Job: carry the cam roller of a rocker arm between two aluminium cheeks, fixed for the life of the engine. The cheeks' outer faces are 17 mm apart, with an 8.6 mm slot between them. Each has a 7.8 mm eye (+0.006 mm), countersunk at the outer face to 8.6 mm across and 0.4 mm deep. Nothing may stand out past the faces.

Fifteen steel needles, 2 mm across and 6.8 mm long, roll directly on the pin in the slot. The roller's load is 1,080 N, shared by both cheeks. The temperature runs from -30 to 130 °C, and the aluminium grows more than steel does. The pin must neither turn nor creep out. Yearly need: 200,000.

Needles call for a hard, ground track, while the fixing calls for ends that can be spread. One piece of 100Cr6 does both: induction hardened only between the cheeks, and left soft in the eyes.

The diameter is 7.816 mm (-0.004), so the pin is 0.006 to 0.016 mm tight. From 20 to 130 °C the eye outgrows it by about 9×10⁻⁶ × 110 × 7.8 = 0.008 mm, and the lightest fits go loose. The press fit can't be trusted alone.

So both ends are staked. A ring punch leaves a groove 6.4 mm across inside and 0.5 mm deep, and drives the rim outward into the countersink. The heads end up 8.6 mm across and flush with the faces, at 17 mm overall. They lock the pin both ways. Shear is low: 540 N on 48 mm², or 11 MPa.

The part in CadQuery (millimetres):

```python
"""Roller pin. As staked: a ring punch, upright inside and sloped outside, has driven the rim of each end out into its countersink."""

import cadquery as cq

FORK_W = 17
PIN_D = 7.8
PIN_SINK = 0.4
STAKE_D = 6.4
STAKE_W = 0.5
STAKE_DEPTH = 0.5
PIN_TIGHT = 0.016
RACE_D = PIN_D + PIN_TIGHT

r, end, ring = RACE_D / 2, FORK_W / 2, STAKE_D / 2
top = [(r, end - PIN_SINK), (PIN_D / 2 + PIN_SINK, end), (ring + STAKE_W, end),
       (ring, end - STAKE_DEPTH), (ring, end), (0, end)]
bottom = [(x, -z) for x, z in reversed(top)]

result = (
    cq.Workplane("XZ")
    .polyline(top + bottom)
    .close()
    .revolve(360, (0, 0), (0, 1))
)
```
